Each wheel axle of a carrier robot leaves the hull through a hole in the wall, with a flanged bearing unit outside. This part sits between wall and bearing and keeps water out. The wall's outer face is the datum.

- Wall: 3 mm sheet, hole 42, four M10 threads on a 70 mm square.
- Bearing unit: 95 mm square, same bolts. Its face may stand up to 12 from the wall and has a centring recess 74.6 across and 3.2 deep, true to the axle.
- On the axle runs a hardened sleeve of 30 mm. Use a standard 30 x 40 x 7 lip seal, held true to the axle.
- The joint to the wall must be watertight too.
- Up to 2.2 kN radial load passes from the bearing to the wall through this part.
- Wet, with grit from the tyre beside it.
- 800 a year.

A lip seal leaks if it runs off centre, and clearance holes for bolts can't centre it. So the part takes its position from the bearing: a spigot of 74.55 mm, 2 mm high, stands in the 74.6 mm recess. Spigot, seal seat and bolt holes are milled in one set-up, so they stay true to each other.

The blank is laser-cut from 6061 plate, 95 mm square. The flange is milled to 10 mm, and with the spigot the part is 12 mm thick: a 3 mm floor with a 34 mm bore, and a 40 mm seat 9 mm deep. The 7 mm seal rests on the floor, and a 0.5 mm chamfer leads it in.

On the wall side a groove, 50 mm inside and 1.5 mm deep, holds an O-ring of 2 mm cord, squeezed by a quarter. It lies outside the wall's 42 mm hole. The four bolts pass through the wall outside the ring, where it can't keep water from their threads, so they go in with medium threadlocker, which seals them.

The load crosses by friction. At 0.15, 2.2 kN needs 15 kN of clamping, under 4 kN for each M10 bolt.

The model, in CadQuery:

```python
"""Seal holder. Its spigot stands in the bearing's recess, and so centres the seal on the axle."""

import cadquery as cq

CLEAR = {3: 3.4, 4: 4.5, 6: 6.6, 8: 9, 10: 11}
UCF_A = 95
UCF_E = 70
SPIGOT_D = 74.55
SPIGOT_H = 2
HOLDER_T = 10
SEAL_D = 40
SEAL_SEAT = 9
HOLDER_BORE = 34
SEAL_LEAD = 0.5
O_RING_D = 50
GROOVE_W = 2.7
GROOVE_DEEP = 1.5


def holder_plate(thick):
    return (
        cq.Workplane("XY")
        .rect(UCF_A, UCF_A)
        .extrude(thick)
        .edges("|Z")
        .fillet((UCF_A - UCF_E) / 2)
        .faces(">Z")
        .workplane()
        .rarray(UCF_E, UCF_E, 2, 2)
        .hole(CLEAR[10])
    )


holder = (
    holder_plate(HOLDER_T)
    .faces(">Z")
    .workplane()
    .circle(SPIGOT_D / 2)
    .extrude(SPIGOT_H)
    .faces(">Z")
    .edges()
    .chamfer(SEAL_LEAD)
    .faces(">Z")
    .workplane()
    .hole(HOLDER_BORE)
)

# 40 H8 for the lip seal
holder = (
    holder.faces(">Z")
    .workplane()
    .cskHole(SEAL_D, SEAL_D + 2 * SEAL_LEAD, 90, depth=SEAL_SEAT)
)

# the O-ring's groove
groove = (
    cq.Workplane("XY")
    .circle(O_RING_D / 2 + GROOVE_W)
    .circle(O_RING_D / 2)
    .extrude(GROOVE_DEEP)
)

result = holder.cut(groove)
```
